An attendant closes a circuit breaker by turning this shaft a quarter turn with a loose handle, at up to 105 N m; 400 are needed a year. With the crank's front face as datum, the crank is 12.7 thick to the rear and is driven by a 5 pin at its mid-thickness; two bronze bushes of 18 bore and 18 length start 0.9 and 111.8 in front. Also in front, with angles clockwise from vertical as the attendant sees it, sit a 6 spring post at 64 and 45°, a stop collar's 5 pin at 104.6 and 90°, a hub's 5 pin at 160 and 150°, and the handle's 6 pin at 181, upright like the crank's.

One plain diameter serves bushes, collar, hub, crank and handle, so I turn the whole length to 17.95 and put every drive through a cross pin. Shoulders would stop parts from sliding on from the ends, and keyways would add set-ups.

The weakest section is at a 6 hole. There the torsion modulus is about π × 17.95³/16 − 6 × 17.95²/6 = 813 mm³, and 105 N m gives 129 MPa of nominal shear. Mild steel would leave little margin for the hole's edges, so the material is C45.

The shaft is 202.7 long: flush with the crank's rear face, and 9 beyond the handle's pin. Both ends have 0.6 chamfers to lead parts on. All five holes are drilled in one jig, because their angles relative to each other set the handle's stops and the crank's start. Zinc plating follows.

The part in OpenSCAD (millimetres):

```openscad
// Closing shaft.

$fn = 96;

GA14 = 1.9;
PLATE_3 = 4.76;
PLATE_8 = 12.7;
PLATE_12 = 19.05;
RUN = 0.05;
PLAY = 0.3;
SHAFT_D = 18;
SHAFT_END = -518;
HUB_PIN_Y = -488;
HUB_PIN_ANGLE = 150;
HANDLE_PIN_Y = SHAFT_END + 9;
CRANK_Y = -328;
CRANK_T = PLATE_8;
CRANK_POST_START = 45;
BLOCK_T = PLATE_12;
ANCHOR = [-392, 314];
POST_D = 6;
COVER_FACE = -465;
COVER_T = GA14;
FRONT_PLATE_Y = COVER_FACE + COVER_T;
BLOCKS_Y = [FRONT_PLATE_Y + PLATE_3, CRANK_Y - PLAY - BLOCK_T];
COLLAR_Y = BLOCKS_Y[0] + BLOCK_T + PLAY;
CHAMFER = 0.6;

module closing_shaft_blank() {
    r = (SHAFT_D - RUN) / 2;
    length = CRANK_Y + CRANK_T - SHAFT_END;
    translate([0, CRANK_T, 0])
        rotate([90, 0, 0])
            rotate_extrude()
                polygon([
                    [0, 0],
                    [r - CHAMFER, 0],
                    [r, CHAMFER],
                    [r, length - CHAMFER],
                    [r - CHAMFER, length],
                    [0, length]
                ]);
}

// A hole right across the shaft, turned about its axis from z toward x.
module cross_hole(y, d, angle = 0) {
    translate([0, y, 0])
        rotate([0, angle, 0])
            cylinder(h = 2 * SHAFT_D, d = d, center = true);
}

difference() {
    closing_shaft_blank();
    cross_hole(CRANK_T / 2, 5);
    cross_hole(COLLAR_Y + PLATE_8 / 2 - CRANK_Y, 5, 90);
    cross_hole(HUB_PIN_Y - CRANK_Y, 5, HUB_PIN_ANGLE);
    cross_hole(ANCHOR[0] - CRANK_Y, POST_D, 90 - CRANK_POST_START);
    cross_hole(HANDLE_PIN_Y - CRANK_Y, 6);  // for the cross pin of the loose handle
}
```
